Carries a 300 mm suction pad under an arm of a glass lifter and lets it rock 4° each way.

- Datum: pad axis and the pad core's flat top. u runs along the arm, v across it.
- Core: six M10 threads on an 80 mm radius, at 45, 90, 135, 225, 270 and 315° from u. Rubber surrounds it from 202 mm diameter.
- Vacuum elbow, 17 mm thick, rises from the core at v 57.
- Arm: 50.8 mm square, underside 40.2 mm up. An 11.9 mm cross pin passes through it, 65.6 mm up.
- Two centring springs, 12 mm inside, stand at u ±42 and are about 27 mm long in place.
- The rocking must end on solid stops.
- Worst load about 2 kN, in any direction. Outdoors, light. 1,200 a year.

At 1,200 a year a permanent mould pays, and the shape would waste most of a solid block. So I cast it in A356 by gravity, with 2° of draft on every upright face.

A 200 mm disc, 13 mm thick, spreads the load over six screws. Two arched cheeks straddle the arm, 51 mm apart at the root and wider above because of the draft. They are 14 mm thick below and about 10 mm at the pin, so in a straight pull 1 kN each presses on the hole with only 8 MPa. A sideways 2 kN acts at the glass, some 90 mm below the pin, and the middles of the cheeks are 65 mm apart there, so it can put up to 2.8 kN on each hole. That is 23 MPa, still low for A356. Gussets brace the cheeks against sideways load.

The stops are two bosses at u ±80, ending 6.2 mm below the arm, which is 4° of rock. Low 11 mm spigots hold the springs. After casting, the underside is faced, the screw holes and a 19 mm passage for the elbow are drilled, and the 12 mm pin hole is reamed through both cheeks in one pass, so that they line up.

CAD program (build123d, mm):

```python
"""Pad backing. x is u and y is v; the core's flat top lies at z = 29."""

from math import pi, radians, tan
from build123d import *

TUBE = 50.8
CLEAR = {3: 3.4, 4: 4.5, 5: 5.5, 6: 6.6, 8: 9, 10: 11}
FRAME_TOP = 120
FRAME_Z = FRAME_TOP - TUBE / 2
CORE_TOP = 29
BACK_D, BACK_TOP, DRAFT = 200, 42, 2
BACK_SCREW_R, BACK_SCREW_ANGLES = 80, (45, 90, 135, 225, 270, 315)
ARCH_HALF, ARCH_TOP, ARCH_IN, ARCH_OUT = 86, 110, 25.5, 39.5
GUSSET_U, GUSSET_THICK, GUSSET_TOP, GUSSET_TOE = 30, 8, 80, 66
PAD_STOP_U = 80
PAD_STOP_D = 18
PAD_STOP_TOP = 63
PAD_SPRING_U, PAD_SPIGOT_D, PAD_SPIGOT = 42, 11, 6
PAD_PORT_V = 57
PAD_PORT_CLEAR = 19
PAD_PIN_HOLE = 12
SUB, MIN_Z = Mode.SUBTRACT, (Align.CENTER, Align.CENTER, Align.MIN)


def drum(d, z0, z1, mode=Mode.ADD):
    """A cylinder along z at the current locations."""
    with Locations((0, 0, z0)):
        Cylinder(d / 2, z1 - z0, align=MIN_Z, mode=mode)


def facing(at, way, x_dir=None):
    """A place whose z points that way."""
    return Location(Plane(origin=tuple(at), x_dir=x_dir and tuple(x_dir), z_dir=tuple(way)))


BACK_SCREWS = [Vector(BACK_SCREW_R, 0).rotate(Axis.Z, a) for a in BACK_SCREW_ANGLES]


def backing_casting():
    """A disc with two arched cheeks that straddle the arm, as it leaves the die but for the stock on its underside."""
    lean, rise = tan(radians(DRAFT)), ARCH_TOP - BACK_TOP
    with BuildPart(mode=Mode.PRIVATE) as cheek:
        with BuildSketch(Plane.XZ):
            with BuildLine():
                Bezier((-ARCH_HALF, BACK_TOP), (0, BACK_TOP + 2 * rise), (ARCH_HALF, BACK_TOP))
                Line((-ARCH_HALF, BACK_TOP), (ARCH_HALF, BACK_TOP))
            make_face()
        extrude(amount=ARCH_OUT, dir=(0, 1, 0))
        split(bisect_by=Plane(origin=(0, ARCH_IN, BACK_TOP), z_dir=(0, 1, -lean)))
        split(bisect_by=Plane(origin=(0, ARCH_OUT, BACK_TOP), z_dir=(0, -1, -lean)))
    with BuildPart(mode=Mode.PRIVATE) as gusset:
        middle = (ARCH_IN + ARCH_OUT) / 2
        with BuildSketch(Plane.YZ):
            Polygon((middle, BACK_TOP), (GUSSET_TOE, BACK_TOP), (middle, GUSSET_TOP), align=None)
        extrude(amount=GUSSET_THICK, both=True)
        for side in (-1, 1):
            split(bisect_by=Plane(origin=(side * GUSSET_THICK / 2, 0, BACK_TOP), z_dir=(-side, 0, -lean)))
    with BuildPart() as backing:
        with BuildSketch(Plane.XY.offset(CORE_TOP)):
            Circle(BACK_D / 2)
        extrude(amount=BACK_TOP - CORE_TOP, taper=DRAFT)
        fillet(backing.edges().filter_by(GeomType.CIRCLE).sort_by(Axis.Z)[-1], 2)
        for u, d, top in ((PAD_STOP_U, PAD_STOP_D, PAD_STOP_TOP), (PAD_SPRING_U, PAD_SPIGOT_D, BACK_TOP + PAD_SPIGOT)):
            with Locations((-u, 0, BACK_TOP), (u, 0, BACK_TOP)):
                Cone(d / 2, d / 2 - lean * (top - BACK_TOP), top - BACK_TOP, align=MIN_Z)
        with PolarLocations(0, 2):
            add(cheek.part)
            with GridLocations(2 * GUSSET_U, 0, 2, 1):
                add(gusset.part)
        deck = max((f for f in backing.faces().filter_by(Plane.XY) if f.center().Z > CORE_TOP), key=lambda f: f.area)
        fillet([e for wire in deck.inner_wires() for e in wire.edges() if e.length > (pi * PAD_SPIGOT_D + 1 if e.is_closed else 20)], 2)
    return backing.part


casting = backing_casting()
with BuildPart() as backing:
    add(casting)
    with Locations(*BACK_SCREWS):
        drum(CLEAR[10], CORE_TOP, BACK_TOP, SUB)
    with Locations((0, PAD_PORT_V)):
        drum(PAD_PORT_CLEAR, CORE_TOP, BACK_TOP, SUB)
    with Locations(facing((0, 0, FRAME_Z), (0, 1, 0))):
        Cylinder(PAD_PIN_HOLE / 2, 2 * ARCH_OUT, mode=SUB)

result = backing.part
```
